A welding torch hangs beside a robot's last axis, and in a crash it loads its bracket with up to 40 N m before its own safety joint gives way. Zero is the robot's flange axis at the lower face of an insulating disc, 84 mm in diameter, with four M5 threads on a 66 mm circle at 45° and two 4 mm dowels on a 50 mm circle at 135° and 315°. The torch's clamp, 70 mm wide and 36 mm high, has its back face 55.8 mm out along x and its middle 68 mm down, with M6 threads at y = ±18 and 4 mm dowels at y = 0, 9 mm above and below the middle; the torch's tip must return to its place after a swap, and 200 brackets a year are wanted.

Disc and clamp face at right angles to each other, so one bent plate joins them. It is 4.76 mm thick and 70 mm wide, cut by laser and bent with a 7 mm inside radius.

The crash sets the material. Across the two 6.6 mm clamp holes 56.8 mm of width remains, with a section modulus of 214 mm³. The 40 N m give 186 MPa there. S355 bears that with a factor of 1.9, while S235 would leave only 1.26.

Bending isn't exact enough to place the torch's tip, and clearance holes let it shift. Two dowel holes in each leg, 4.02 mm, are therefore reamed in a jig after bending, and the screws only clamp. The dowels place the torch along both faces, but the angle between these stays as bent: half a degree moves the tip, 390 mm from the bend, by 3.4 mm. So the tip returns when a torch is swapped on the same bracket, but after a change of bracket its place must be measured anew before welding. The upper leg has 5.5 mm holes for its four M5 screws, and its free corners are rounded to 14 mm. The lower leg ends level with the clamp, 86 mm down.

The model, in FreeCAD:

```python
"""Torch bracket. z = 0 is the disc's upper face, on the robot's flange, 14 mm above the brief's zero."""

import math
import FreeCAD as App
import Part
from FreeCAD import Vector

X, Y, Z = Vector(1, 0, 0), Vector(0, 1, 0), Vector(0, 0, 1)
CLEAR = {3: 3.4, 4: 4.5, 5: 5.5, 6: 6.6, 8: 9, 10: 11, 12: 13.5}
STOUT = 4.76
DOWEL = (4, 12)
ISO_PCD = 50
INSULATOR_T = 14
INSULATOR_PCD = 66
BRACKET_X = 51
CLAMP_H = 36
CLAMP_Z = -82
SADDLE_BOLTS = [(y, 0) for y in (-18, 18)]


def sin(degrees):
    return math.sin(math.radians(degrees))


def cos(degrees):
    return math.cos(math.radians(degrees))


def polar(r, angle, z=0):
    return Vector(r * cos(angle), r * sin(angle), z)


def circle_of(count, d, z=0, start=0):
    return [polar(d / 2, start + k * 360 / count, z) for k in range(count)]


def folded(x0, x1, z0, z1, y, t, radius):
    """The section of a sheet in (x, z), from x0 along its upper face z1 to its outer face x1, then down to z0."""
    cx, cz = x1 - t - radius, z1 - t - radius

    def p(x, z):
        return Vector(x, y, z)

    def bend(r):
        return Part.Arc(p(cx, cz + r), p(cx + r * cos(45), cz + r * sin(45)), p(cx + r, cz)).toShape()

    return Part.Face(Part.Wire([
        Part.makeLine(p(x0, z1), p(cx, z1)),
        bend(radius + t),
        Part.makeLine(p(x1, cz), p(x1, z0)),
        Part.makeLine(p(x1, z0), p(x1 - t, z0)),
        Part.makeLine(p(x1 - t, z0), p(x1 - t, cz)),
        bend(radius),
        Part.makeLine(p(cx, z1 - t), p(x0, z1 - t)),
        Part.makeLine(p(x0, z1 - t), p(x0, z1)),
    ]))


def holes_z(points, d):
    """Drills for the flat plate under the insulator."""
    return [Part.makeCylinder(d / 2, 3 * STOUT, Vector(p.x, p.y, -INSULATOR_T - 2 * STOUT), Z) for p in points]


def holes_x(points, d):
    """Drills for the upright plate, at points in (y, z)."""
    return [Part.makeCylinder(d / 2, 3 * STOUT, Vector(BRACKET_X - STOUT, y, z), X) for y, z in points]


BRACKET_BOLTS = circle_of(4, INSULATOR_PCD, start=45)
BRACKET_DOWELS, CLAMP_DOWELS = circle_of(2, ISO_PCD, start=135), [(0, CLAMP_Z + z) for z in (-9, 9)]  # they place the bracket on the disc, and the clamp on the bracket

half = INSULATOR_PCD / 2 + 2
section = folded(-half, BRACKET_X + STOUT, CLAMP_Z - CLAMP_H / 2, -INSULATOR_T, -half, STOUT, 7)
bracket = section.extrude(Y * (2 * half))
corners = [e for e in bracket.Edges
           if abs(e.CenterOfMass.x + half) < 0.01 and abs(e.Length - STOUT) < 0.01]
bracket = bracket.makeFillet(14, corners)

bracket = bracket.cut(
    holes_z(BRACKET_BOLTS, CLEAR[5])
    + holes_x([(y, CLAMP_Z + z) for y, z in SADDLE_BOLTS], CLEAR[6])
    + holes_z(BRACKET_DOWELS, DOWEL[0] + 0.02)
    + holes_x(CLAMP_DOWELS, DOWEL[0] + 0.02)
)

result = bracket
Part.show(result)
```
